A ride-on concrete screed has a petrol tank and a hydraulic oil tank. Both are filled through the same neck, closed by a bought screw cap.

- Petrol tank: hole of 52.3 mm in 2.5 mm steel sheet. Nothing may stand proud inside.
- Oil tank: the neck closes the end of a steel pipe, 60 mm outside and 54 mm inside.
- Cap: M56 × 2, with a skirt 13 mm deep that seals on the neck's top face.
- On the petrol tank a rubber spill tray grips a 58 mm cylinder over the first 12 mm above the sheet.
- Clear way for nozzle and funnel: at least 40 mm.
- Permanently tight against petrol and hot oil, under vibration.
- 400 a year.

One neck has to suit a sheet and a pipe, so its foot does both jobs. A 52 mm spigot, 2.5 mm long, drops into the sheet's hole and ends flush inside. The same spigot enters the 54 mm pipe loosely, while the shoulder above it rests on the pipe's end.

I turn it from S235 tube, which welds readily to both tanks and already has most of the bore.

The collar is 58 mm across and 16 mm high, so the spill tray's 12 mm grip fits on it. Above it a groove of 52.6 mm lets the threading tool run out. The M56 × 2 thread fills the last 14 mm, enough for the cap's 13 mm skirt, and the flat top is the sealing face.

A 46 mm bore passes a nozzle and leaves 3.3 mm of wall at the groove and 3 mm in the spigot, the thinnest place.

The part in build123d (millimetres):

```python
"""Filler neck."""

from build123d import *

TANK_T = 2.5


def outline(points, plane=Plane.XY):
    """A polygon; a third number rounds that corner."""
    with BuildSketch() as s:
        Polygon(*[p[:2] for p in points], align=None)
        for p in points:
            if len(p) > 2:
                fillet(s.vertices().sort_by_distance((*p[:2], 0))[0], p[2])
    return plane * s.sketch


def profile(points):
    """The half section (r, z) of a turned piece; a third number chamfers that corner."""
    corners = []
    for before, p, after in zip([points[-1], *points], points, [*points[1:], points[0]]):
        here = Vector(*p[:2])
        corners += [tuple(here + (Vector(*q[:2]) - here).normalized() * p[2])[:2] for q in (before, after)] if len(p) > 2 else [p]
    return outline(corners, Plane.XZ)


with BuildPart() as p:
    revolve(profile([(23, -TANK_T, 0.5), (26, -TANK_T, 0.5), (26, 0), (29, 0), (29, 16), (26.3, 16), (26.3, 21), (28, 21), (28, 35, 1.5), (23, 35, 0.5)]), Axis.Z)

result = p.part
```
